An outdoor cable termination ends in a lug that joins an aluminium cable conductor to an M12 stud.

- Conductors: 70 to 240 mm², up to 19.2 mm across. Thin ones rest on a separate cradle in the lug.
- Two M16 × 1.5 bolts clamp the conductor from one side, at 10 kN each or more.
- A rubber sleeve seals on the outside, which must be round and 30 to 34 mm across. It covers at least 52 mm from the lug's mouth and should run 10 mm past the last bolt hole.
- No water may reach the conductor from the stud's end.
- Current: 500 A continuous, 23 kA for one second.
- Pull: 9.6 kN along the cable.
- The stud may meet either side of the lug, on copper or aluminium.
- 30,000 a year, at low material cost.

Aluminium suits the conductor and costs less than copper. At 30,000 a year a forging pays. The barrel is then turned, the palm milled and the whole tinned, for contact with copper.

The barrel is 32 mm across. Its 21.5 mm bore takes the 19.2 mm conductor and is blind at 48 mm, so water has no way through. Twenty-nine grooves, 0.5 mm deep, leave narrow lands that bite the strands, or the cradle under a thin conductor.

The bolt holes are 12 and 32 mm from the mouth. The upper one ends at 40 mm, 12 mm inside the sleeve. Beside a hole about 325 mm² of metal remains, so 500 A gives 1.5 A/mm².

The palm is 28 × 12 mm and flat on both sides, with a 13 mm hole. The pull gives 9,600/175 = 55 MPa beside the hole. In a fault the palm is the hottest section, at 23,000/330 = 70 A/mm² before the hole; that is to be tested.

CAD program (CadQuery, mm):

```python
"""Conductor lug. The bore is blind, to keep water out, and serrated, to bite the conductor."""

from math import radians, tan
import cadquery as cq

BARREL_D = 32
BARREL_L = 81
SLOPE_L = 9
SHOULDER = 2
PALM_W, PALM_T, PALM_EDGE = 28, 12, 3
STUD_HOLE, STUD_Y, CHAMFER = 13, 103, 0.5  # lug for an M12 stud
BORE_D, BORE_L, DRILL_POINT = 21.5, 48, 140  # the standard barrel for 240 mm2
TOOTH_H, TOOTH_ROOT, TOOTH_FIRST, TOOTH_PITCH, TEETH = 0.5, 0.2, 3, 1.5, 29  # serrations of 90 degrees
DRAFT, PALM_STOCK = 3, 1  # on the forgings
BOLT_D = 16
BOLTS = (12, 32)


def ring_of(*section):
    return cq.Workplane("XY").polyline(section).close().revolve(360, (0, 0, 0), (0, 1, 0))


def forged_palm(thick, edge):
    """Draft from the middle plane, and round edges."""
    r, length = PALM_W / 2, STUD_Y - BARREL_L + SLOPE_L
    return (
        cq.Workplane("XY", origin=(0, STUD_Y, 0))
        .moveTo(-r, -length)
        .lineTo(r, -length)
        .lineTo(r, 0)
        .threePointArc((0, r), (-r, 0))
        .close()
        .extrude(thick / 2, taper=DRAFT)
        .faces(">Z")
        .edges()
        .fillet(edge)
        .mirror("XY", union=True)
    )


def forged_barrel():
    """Solid, with two slopes that run into the palm."""
    d, palm_t = BARREL_D, PALM_T + 2 * PALM_STOCK
    r, end, fall = d / 2, BARREL_L + 0.5, (d - palm_t) / 2 / SLOPE_L
    side = [(end, palm_t / 2 - fall / 2), (BARREL_L - (d - palm_t / 2) / fall, d), (0, d)]
    slopes = (
        cq.Workplane("YZ")
        .polyline(side + [(y, -z) for y, z in reversed(side)])
        .close()
        .extrude(d, both=True)
    )
    barrel = ring_of((0, 0), (r - CHAMFER, 0), (r, CHAMFER), (r, end - SHOULDER), (r - SHOULDER, end), (0, end))
    return barrel.intersect(slopes)


def point_l(d):
    return d / 2 / tan(radians(DRILL_POINT / 2))


def blind_bore(d, depth):
    r = d / 2
    teeth = []
    for i in range(TEETH):
        y = TOOTH_FIRST + i * TOOTH_PITCH
        teeth += [
            (r, y - TOOTH_ROOT / 2 - TOOTH_H),
            (r + TOOTH_H, y - TOOTH_ROOT / 2),
            (r + TOOTH_H, y + TOOTH_ROOT / 2),
            (r, y + TOOTH_ROOT / 2 + TOOTH_H),
        ]
    return ring_of((0, 0), (r + CHAMFER, 0), (r, CHAMFER), *teeth, (r, depth), (0, depth + point_l(d)))


lug = (
    forged_barrel()
    .union(forged_palm(PALM_T + 2 * PALM_STOCK, PALM_EDGE))
    .cut(blind_bore(BORE_D, BORE_L))
)

palm_cut = cq.Workplane("XY", origin=(0, BARREL_L, PALM_T / 2)).box(
    2 * PALM_W, 2 * PALM_W, PALM_T, centered=(True, False, False)
)
lug = lug.cut(palm_cut).cut(palm_cut.mirror("XY"))

for side in (1, -1):
    palm_face = cq.Plane(origin=(0, STUD_Y, side * PALM_T / 2), xDir=(1, 0, 0), normal=(0, 0, side))
    lug = lug.copyWorkplane(cq.Workplane(palm_face)).cskHole(STUD_HOLE, STUD_HOLE + 2 * CHAMFER, 90, depth=PALM_T)

lug = (
    lug.copyWorkplane(cq.Workplane("XY", origin=(0, 0, BARREL_D / 2)))
    .pushPoints([(0, y) for y in BOLTS])
    .cskHole(BOLT_D, BOLT_D + 2 * CHAMFER, 90, depth=BARREL_D / 2)
)

result = lug
```
